- What it does: carries the load bed of an open deck, lengthwise over one side of the hull.
- It runs between the deck's front and rear rails, whose facing sides are square to it and 1532 mm apart. Datum: the front one.
- Posts, 40 mm square, hold it from below at 226, 633.5 and 1023.5 mm. From 1256 mm to the rear a 12 mm upright plate supports it.
- The post tops lie 40 mm below the deck's flat top.
- Cross members of the same depth meet its inner side at 726 and 916 mm, and its outer side at 726, 916 and 1321 mm.
- Load: half of a 700 kg payload, 3.43 kN, at worst in the middle of one span; three times that in a bump.
- Outdoors. 120 a year.

The longest span, 407.5 mm between the first two posts, settles the section. With 3.43 kN at its middle the moment is 3.43 × 407.5 / 4 = 350 N m, and 1050 N m in a 3 g bump.

Only 40 mm of depth is available, so strength has to come from width. A 40 x 40 x 3 tube, at 4.9 cm³, would reach 216 MPa, too near the 235 MPa yield of S235. A 60 x 40 x 3 tube laid flat has 6.9 cm³ and stays at 152 MPa. It also gives the bed a 60 mm wide seat.

The rail is 1532 mm long with square ends that butt against the end rails. There are no holes, as each bed is fixed in its own way. Sawn S235 tube needs no tooling and welds readily to the posts and cross members.

The part in build123d (millimetres):

```python
"""Inner rail. x = 0 is its middle, 766 mm behind the front rail's facing side; x runs to the rear, z up."""

from collections import namedtuple
from math import radians, tan
from build123d import *

Section = namedtuple("Section", "w h wall r")
Cut = namedtuple("Cut", "section length start end", defaults=(0, 0))  # length on the centre line, and the two mitres


def slope(angle):
    return tan(radians(angle))


DECK_TUBE = Section(60, 40, 3, 4)
LENGTH = 1760
EYE_D = 54
DECK_L = LENGTH - 2 * EYE_D
INNER_RAIL = Cut(DECK_TUBE, DECK_L - 2 * DECK_TUBE.w)
cut = INNER_RAIL

w, h, wall, r = cut.section
with BuildPart() as part:
    with BuildSketch(Plane.YZ):
        RectangleRounded(w, h, r)
        RectangleRounded(w - 2 * wall, h - 2 * wall, r - wall, mode=Mode.SUBTRACT)
    extrude(amount=cut.length / 2 + w, both=True)
    for way, mitre in ((-1, cut.start), (1, cut.end)):
        split(bisect_by=Plane((way * cut.length / 2, 0, 0), z_dir=(way, -way * slope(mitre), 0)), keep=Keep.BOTTOM)

result = part.part
```
